- Holds a thin ball bearing inside a long tubular shaft, so that a second shaft within it doesn't whirl.
- Bearing: 25 x 32 x 4 mm, sealed. Its outer ring must be held both ways along the axis; the inner ring is up to 27.3 mm across and turns freely.
- The outer shaft's bore is 36 mm, left as drawn, so its size and roundness vary.
- The inner shaft is 26 mm across beside the bearing.
- Cushion and bearing are pushed about 490 mm into the bore from one end, and must stay there.
- Each shaft turns at up to about 3250 rpm. The bearing carries about 20 N of shaft weight plus imbalance.
- Should damp vibration. Traces of grease, up to 60 °C.
- 300 a year.

A metal seat would need the bore machined 490 mm deep. Rubber takes up the drawn bore's variation instead, and damps the shaft as well. NBR stands the grease.

The cushion is a ring with a wall of 2.25 mm, moulded 36.25 mm across. That is 0.25 mm over the bore, enough to grip and still let it be pushed in. Its seat is 31.75 mm for the 32 mm bearing, again 0.25 mm tight.

At each side a lip, 1 mm wide, narrows the opening to 30.75 mm. The bearing snaps in between the lips and can't slip out while the pair is pushed along the tube. The lips touch only the outer ring, well outside the 27.3 mm inner one, and clear the 26 mm shaft by 2.4 mm. With the bearing's 4 mm the whole ring is 6 mm long. The undercut is shallow enough to pull off the mould's core.

CAD program (FreeCAD, mm):

```python
"""Middle cushion."""

import math
import FreeCAD as App
import Part
from FreeCAD import Vector

SLIDE = 0.02
FOREARM_L = 1600
HOUSING_FRONT = -270
MOUTH = FOREARM_L + HOUSING_FRONT
OUTER_SHAFT = (45 - SLIDE, 36, 149, MOUTH + 26)
MIDDLE_STEADY = (25, 32, 4)
CUSHION_LIP = 1
CUSHION_GRIP = 0.5
CUSHION_TIGHT = 0.25


def cushion_section(bearing, inside):
    """For a bearing in a bore of the size inside; the outer ring snaps in between two lips."""
    seat, rim, length = (bearing[1] - CUSHION_TIGHT) / 2, (inside + CUSHION_TIGHT) / 2, bearing[2] + 2 * CUSHION_LIP
    lip = seat - CUSHION_GRIP
    return [(lip, 0), (rim, 0), (rim, length, 0.3), (lip, length, 0.3), (lip, length - CUSHION_LIP), (seat, length - CUSHION_LIP), (seat, CUSHION_LIP), (lip, CUSHION_LIP)]


def chamfered(section):
    """The corner points of a half section, with its chamfers cut."""
    points = []
    for before, corner, after in zip(section[-1:] + section[:-1], section, section[1:] + section[:1]):
        if len(corner) == 2:
            points.append(corner)
            continue
        for other in (before, after):
            share = corner[2] / math.dist(corner[:2], other[:2])
            points.append(tuple(c + (o - c) * share for c, o in zip(corner[:2], other[:2])))
    return points


def turn(section):
    """Revolves a half section about the Z axis."""
    points = [Vector(r, 0, z) for r, z in chamfered(section)]
    face = Part.Face(Part.makePolygon(points + points[:1]))
    return face.revolve(Vector(0, 0, 0), Vector(0, 0, 1), 360)


section = cushion_section(MIDDLE_STEADY, OUTER_SHAFT[1])

result = turn(section)
Part.show(result)
```
